This piece links an arm's last roll servo to the operator's handle and holds the trigger's servo. Datum: the roll horn's outer face, on the roll axis.

- Horn: 19.2 diameter, four M3 threads on a 14 circle; the only support. Its centre screw's head, 5.6 across, stands 2.4 proud of the face.
- Trigger servo: axis across, 25.5 ahead, 19.8 up; case 24.7 long, 31.8 wide, tail 35.1 below its axis. Raised covers reach 17 left and 18 right of the middle. Two 2 mm tapping screws a side hold it, 10.25 ahead of and behind its axis, 29 below it on the left and 32.75 on the right.
- Trigger: turns on the servo's left, from 17.9 out. This piece must stop it when shut: its flat underside then starts 33.5 ahead and 5.1 up, and slopes 8 degrees down forward.
- Handle: meets a face 40.6 ahead. Its socket is 9.5 deep, 10.4 wide, from 13.8 to 29.2 below the roll axis; a 2.9 tapping screw enters from below, 44.8 ahead.
- Wrist: a stop block lies 14 to 24 left and 1 to 9.6 below the axis. Its front is 5 ahead, the pad round it 1.9 ahead. Roll must end just past 90 degrees each way.
- A flat lead, three 1.3 wires side by side and 4.1 wide, is held on the right.
- Loads: 3 N m twist; 20 N, 94 from the datum.
- 100 a year, indoors.

Everything hangs on one horn, so the piece is kept short: a cup round the trigger servo with a boss at its back. The four horn screws are driven from the front through the empty servo pocket, over a lowered sill. The servo therefore goes in last, from above. A 7.4 mm post behind it supports the case up to its head.

Two lugs end the roll at 95 degrees each way. Their backs are 2.6 mm ahead of the horn's face, so they clear the pad by 0.7 mm and overlap the block by 2.4 mm.

The handle sits on a tenon 10 mm wide, 15 mm high and 9 mm long. A twist of 3 N m gives it about 9 MPa in torsion, which should be tested across the layers.

The keel under the servo is hollow to save weight. A slotted lug on the right pinches the lead. I print it in PLA standing on the keel, so the servo's pocket opens upward.

The part in CadQuery (millimetres):

```python
"""Grip holder."""

import math
import cadquery as cq

J7_AT = (25.5, 0, 19.8)               # on the grip holder
TRIGGER_SHUT = -5
ROLL_STOP = 95
TRIGGER_STOP = TRIGGER_SHUT - 3
HEAD, TAIL, CASE_HALF, LEDGE = 10.1, 35.1, 12.35, 15.9
FRONT_COVER = (-34, -11.5, 7, 17)     # raised cover: from x, to x, half width, height
REAR_COVER = (-29.5, -17, 9.3, 18)
FRONT_HOLES_X = -29
REAR_HOLES_X = -32.75
HOLES_Y = 10.25
HORN_FACE = 18.7
HORN_PCD = 14
HORN_HOLE = HORN_PCD / 2 * math.sqrt(0.5)
RUNNING = 0.1
M3_CLEAR = 3.2
M3_RECESS = 6.1
M3_FLOOR = 3.7
M2_CLEAR = 2.2
M2_RECESS = 4.2
M2_FLOOR = 2
M3_HEAD = (5.6, 2.4)                  # ISO 7045: diameter, height
POCKET_PLAY = 0.25
LEAD_IN = 0.5
RIB_WIDTH, FLANK_RIB_AT, LEDGE_RIB_AT, POCKET_RAMP = 1.2, 14, 10.9, 1.5      # crush ribs in the servo pockets, and their lead-in
POCKET_HALF, POCKET_LEDGE = CASE_HALF + POCKET_PLAY, LEDGE + POCKET_PLAY
POCKET_FLOOR, M2_SEAT = -TAIL - RUNNING, LEDGE + M2_FLOOR
HORN_SEAT_D, HORN_SEAT_DEPTH = 19.5, 0.8
HEAD_WAY = (M3_HEAD[0] + 0.4, M3_HEAD[1] + 0.3)      # width and depth of the way for a drive horn's centre screw
CHEEK_R = 12
CHEEK_ROUND = 4
FORK_IN = HORN_FACE - HORN_SEAT_DEPTH
CLIP_WAIST, CLIP_BELL, CLIP_FLARE = (4.6, 1.2), (6.8, 2.4), 2      # a lead is pinched in the waist and leaves by a bell mouth
CLIP_MOUTH = 1                        # narrower than a wire
FAR = 70                              # reach of a cut that runs out of its piece
STOP_BLOCK_Z = (-9.6, -1)
CUP_X, CUP_HALF, CUP_KNEE, CUP_LOW, CUP_KEEL = (5.5, 40.6), 24, -15, -36, 8.6
CUP_RIM, CUP_ROUND, CUP_FACET, CUP_SILL = (4.2, -7), 2.5, (30, 20.5), (9, -8)
CUP_RIM_ROUND = 1
POST_HALF, POST_TOP, POST_CORNER, POST_ROUND = 20, 31.5, 10, 3.2
CUP_ROOM, CUP_BOSS, CUP_BORE = [(14, -15), (6, -31)], 14, 10
STOP_LUG = [(-20, -10.5), (-12, -10.5), (-8, -19), (-12, -21)]
STOP_LUG_BACK = 2.6
UPPER_LUG = (15, 21, 6.5)             # inner radius, outer radius, thickness
LUG_SECTION, LUG_X = [(-19, -4), (-24, -1.3), (-28.5, 3.3), (-28.5, 12.5), (-19, 12.5)], (5.7, 12.2)
LUG_WAY = (-25, 7.4)                  # middle of the lead
TENON = (9, 5, -29, -14)              # length, half width, from z, to z
GRIP_ROUND = 7
GRIP_SCREW_X = 44.8
GRIP_SCREW = (2.9, 9.5)
GRIP_PILOT = 2.3
TRIGGER_Y = (FORK_IN, 25)
TRIGGER_HEEL = (10, -13.4)            # from here on the lever's underside is flat, and lands on the cup

SERVO = cq.Plane(origin=J7_AT, xDir=(0, 0, 1), normal=(0, 1, 0))
FRONT, REAR = 1, -1


def outline(corners):
    """A closed outline. A corner is (u, v), or (u, v, radius) if it is rounded."""
    points = [c[:2] for c in corners]
    sketch = cq.Sketch().polygon([*points, points[0]])
    for u, v, radius in (c for c in corners if len(c) == 3):
        sketch = sketch.vertices(cq.NearestToPointSelector((u, v, 0))).fillet(radius).reset()
    return sketch


def both_v(half):
    """Half an outline and its mirror image about v = 0."""
    return [*half, *[(c[0], -c[1], *c[2:]) for c in reversed(half) if c[1]]]


def both_u(half):
    return [*half, *[(-c[0], *c[1:]) for c in reversed(half) if c[0]]]


def across_x(x):
    """A workplane in (y, z)."""
    return cq.Workplane("YZ", origin=(x, 0, 0))


HORN_HOLES = [(i * HORN_HOLE, j * HORN_HOLE) for i in (1, -1) for j in (1, -1)]


def case_holes(side):
    return [(FRONT_HOLES_X if side == FRONT else REAR_HOLES_X, y) for y in (HOLES_Y, -HOLES_Y)]


def rib(at, wall, tip):
    """The corners (along, across) of a crush rib that stands on a wall."""
    return [(at - RIB_WIDTH, wall), (at - RIB_WIDTH / 2, tip), (at + RIB_WIDTH / 2, tip), (at + RIB_WIDTH, wall)]


def pocket_section():
    """Across a servo: the walls stand clear, and two crush ribs in each of the four touch the case."""
    quarter = [*rib(LEDGE_RIB_AT, POCKET_LEDGE, LEDGE), (POCKET_HALF, POCKET_LEDGE),
               *[(y, z) for z, y in reversed(rib(FLANK_RIB_AT, POCKET_HALF, CASE_HALF))]]
    return both_u(both_v(quarter))


def servo_pocket():
    """The room for the trigger servo, which slides in tail first."""
    room = (
        cq.Workplane("XY", origin=(J7_AT[0], 0, servo_floor))
        .polyline(pocket_section()).close()
        .extrude(HEAD - POCKET_FLOOR)
    )
    for side, (start, _, half, height) in ((FRONT, FRONT_COVER), (REAR, REAR_COVER)):
        start -= POCKET_PLAY
        room = room.union(
            cq.Workplane(SERVO)
            .center((start + HEAD) / 2, 0)
            .rect(HEAD - start, 2 * (half + POCKET_PLAY))
            .extrude(side * (height + POCKET_PLAY))
        )
    return room


def case_fixing(side, out):
    """Holes and recesses for the two M2 screws on one side of a servo; the recesses have a roof that prints without support."""
    holes = (
        cq.Workplane(SERVO).workplane(offset=side * LEDGE)
        .pushPoints(case_holes(side)).circle(M2_CLEAR / 2)
        .extrude(side * M2_FLOOR)
    )
    r = M2_RECESS / 2
    s = r * math.sqrt(0.5)
    for x, y in case_holes(side):
        holes = holes.union(
            cq.Workplane(SERVO).workplane(offset=side * M2_SEAT)
            .center(x, y)
            .moveTo(s, -s).threePointArc((-r, 0), (s, s)).lineTo(2 * s, 0).close()
            .extrude(side * (out - M2_SEAT))
        )
    return holes


def horn_fixing(out):
    """A horn's seat, with four recessed M3 holes and room for a drive horn's centre screw."""
    r = HORN_SEAT_D / 2
    return (
        cq.Workplane("XY")
        .polyline([(0, 0), (0, r), (LEAD_IN - HORN_SEAT_DEPTH, r), (-HORN_SEAT_DEPTH, r + LEAD_IN), (-HORN_SEAT_DEPTH, 0)])
        .close()
        .revolve(360, (0, 0, 0), (1, 0, 0))
        .union(across_x(0).circle(HEAD_WAY[0] / 2).extrude(HEAD_WAY[1]))
        .union(across_x(0).pushPoints(HORN_HOLES).circle(M3_CLEAR / 2).extrude(M3_FLOOR))
        .union(across_x(M3_FLOOR).pushPoints(HORN_HOLES).circle(M3_RECESS / 2).extrude(out - M3_FLOOR))
    )


back, front = CUP_X
servo_side, servo_floor = J7_AT[0] - POCKET_HALF, J7_AT[2] + POCKET_FLOOR
section = both_u([(CUP_HALF, CUP_RIM[0]), (CUP_HALF, CUP_KNEE, CHEEK_ROUND), (CUP_KEEL, CUP_LOW, GRIP_ROUND)])
side_view = [(back, CUP_LOW), (front, CUP_LOW), (front, CUP_RIM[1], 1.5), (servo_side, CUP_RIM[0]), (back, CUP_RIM[0])]
facet = [(back, -CUP_HALF - 1), (CUP_FACET[0], -CUP_HALF - 1), (CUP_FACET[0], -CUP_HALF), (front, -CUP_FACET[1], 2)]
tilt = math.radians(TRIGGER_STOP)
heel_x = J7_AT[0] + TRIGGER_HEEL[0] * math.cos(tilt) - TRIGGER_HEEL[1] * math.sin(tilt)
heel_z = J7_AT[2] + TRIGGER_HEEL[0] * math.sin(tilt) + TRIGGER_HEEL[1] * math.cos(tilt)
trigger_pad = [(heel_x, heel_z), (front, heel_z + (front - heel_x) * math.tan(tilt)), (front, CUP_RIM[1] - 2),
               (J7_AT[0], CUP_RIM[1] - 2), (J7_AT[0], CUP_RIM[1] / 4)]
rim_fall = (CUP_RIM[1] - CUP_RIM[0]) / (front - servo_side)


def rim_height(x):
    return CUP_RIM[0] + (x - servo_side) * rim_fall


def under_rim(drop, play):
    corners = both_v([(J7_AT[0] - CASE_HALF - min(play, POCKET_PLAY), -LEDGE - play), (J7_AT[0] + CASE_HALF + play, -LEDGE - play)])
    return cq.Wire.makePolygon([(x, y, rim_height(x) - drop) for x, y in corners], close=True)


post = (
    across_x(back)
    .placeSketch(outline(both_u([(POST_HALF, CUP_KNEE), (POST_HALF, POST_TOP, POST_CORNER)])))
    .extrude(servo_side - back)
    .edges("<X or >X").edges("not <Z").fillet(POST_ROUND)
)

# the cup from above, with its sloping rim rounded off
plan = (
    cq.Workplane("XY", origin=(0, 0, CUP_LOW))
    .polyline(both_v([(back, -CUP_HALF), (CUP_FACET[0], -CUP_HALF), (front, -CUP_FACET[1])])).close()
    .extrude(POST_TOP - CUP_LOW)
    .intersect(
        cq.Workplane("XZ")
        .polyline([(back, CUP_LOW), (front, CUP_LOW), (front, CUP_RIM[1]), (back, rim_height(back))]).close()
        .extrude(FAR, both=True)
    )
    .faces(">Z").edges("not |Y").fillet(CUP_RIM_ROUND)
)

cup = (
    across_x(back).placeSketch(outline(section)).extrude(front - back)
    .faces("<X").edges("not >Z").fillet(CUP_ROUND)
    .intersect(cq.Workplane("XZ").placeSketch(outline(side_view)).extrude(FAR, both=True))
    .intersect(plan)
)

# the left wall (+y) rises to a pad on which the trigger lands when it is shut
cup = (
    cup.union(
        cq.Workplane("XZ", origin=(0, TRIGGER_Y[0], 0))
        .polyline(trigger_pad).close()
        .extrude(TRIGGER_Y[0] - CUP_HALF)
    )
    .intersect(cq.Workplane("XY").placeSketch(outline(both_v(facet))).extrude(FAR, both=True))
    .union(post)
)

# boss on the roll horn, two stop lugs and the cable lug
boss = (
    across_x(-HORN_SEAT_DEPTH).circle(CHEEK_R).extrude(back + HORN_SEAT_DEPTH)
    .faces("<X").edges().fillet(1.5)
)
lug_length = back + CUP_ROUND - STOP_LUG_BACK
cup = cup.union(boss).union(across_x(STOP_LUG_BACK).polyline(STOP_LUG).close().extrude(lug_length))

# the lower lug's inner face lands flat on the block, square to its way
cup = cup.cut(
    across_x(STOP_LUG_BACK)
    .center((CHEEK_R + 1 + FAR) / 2, sum(STOP_BLOCK_Z) / 2)
    .rect(FAR - CHEEK_R - 1, STOP_BLOCK_Z[1] - STOP_BLOCK_Z[0])
    .extrude(back - STOP_LUG_BACK)
    .rotate((0, 0, 0), (1, 0, 0), -ROLL_STOP)
)
cup = cup.union(
    across_x(STOP_LUG_BACK)
    .center((UPPER_LUG[0] + UPPER_LUG[1]) / 2, STOP_BLOCK_Z[1] + UPPER_LUG[2] / 2)
    .rect(UPPER_LUG[1] - UPPER_LUG[0], UPPER_LUG[2])
    .extrude(lug_length)
    .rotate((0, 0, 0), (1, 0, 0), ROLL_STOP)
)
lug_width = LUG_X[1] - LUG_X[0]
cup = cup.union(across_x(LUG_X[0]).polyline(LUG_SECTION).close().extrude(lug_width))

# the way of a flat lead along x: a waist that pinches it, between two bell mouths
lead_way = (
    cq.Workplane("YZ", origin=(LUG_X[0], *LUG_WAY))
    .rect(*CLIP_BELL)
    .workplane(offset=CLIP_FLARE).rect(*CLIP_WAIST)
    .workplane(offset=lug_width - 2 * CLIP_FLARE).rect(*CLIP_WAIST)
    .workplane(offset=CLIP_FLARE).rect(*CLIP_BELL)
    .loft(ruled=True)
)
lip = LUG_SECTION[2][0] - LUG_WAY[0]
slit = both_v([(0, CLIP_MOUTH / 2), (lip + LEAD_IN, CLIP_MOUTH / 2), (lip, CLIP_BELL[1] / 2)])
cup = cup.cut(lead_way).cut(
    cq.Workplane("YZ", origin=(LUG_X[0], *LUG_WAY)).polyline(slit).close().extrude(lug_width)
)
cup = cup.cut(horn_fixing(J7_AT[0]))

# pocket for the trigger servo; the low sill lets a driver reach the horn screws
cup = (
    cup.cut(servo_pocket())
    .cut(cq.Workplane(obj=cq.Solid.makeLoft([under_rim(POCKET_RAMP, 0), under_rim(0, POCKET_PLAY + LEAD_IN)])))
    .cut(case_fixing(FRONT, FAR))
    .cut(case_fixing(REAR, FAR))
    .cut(
        across_x(J7_AT[0])
        .center(0, CUP_SILL[1] / 2)
        .rect(2 * CUP_SILL[0], -CUP_SILL[1])
        .extrude(front - J7_AT[0])
    )
)

# hollow keel with a tube through it
room_back, room_front = servo_side + 2, J7_AT[0] + CASE_HALF - 2
tube_low = CUP_ROOM[1][1] - 1
cup = (
    cup.cut(across_x(room_back).polyline(both_u(CUP_ROOM)).close().extrude(room_front - room_back))
    .union(cq.Workplane("XY", origin=(J7_AT[0], 0, tube_low)).circle(CUP_BOSS / 2).extrude(servo_floor - tube_low))
    .cut(cq.Workplane("XY", origin=(J7_AT[0], 0, CUP_LOW)).circle(CUP_BORE / 2).extrude(servo_floor - CUP_LOW))
)

length, half, low, high = TENON
tenon = (
    cq.Workplane("YZ", origin=(front, 0, (low + high) / 2))
    .rect(2 * half, high - low)
    .extrude(length)
    .edges("|X").fillet(1)
    .faces(">X").edges().chamfer(LEAD_IN)
)
cup = cup.union(tenon).cut(
    cq.Workplane("XY", origin=(GRIP_SCREW_X, 0, low)).circle(GRIP_PILOT / 2).extrude(GRIP_SCREW[1])
)

result = cup
```
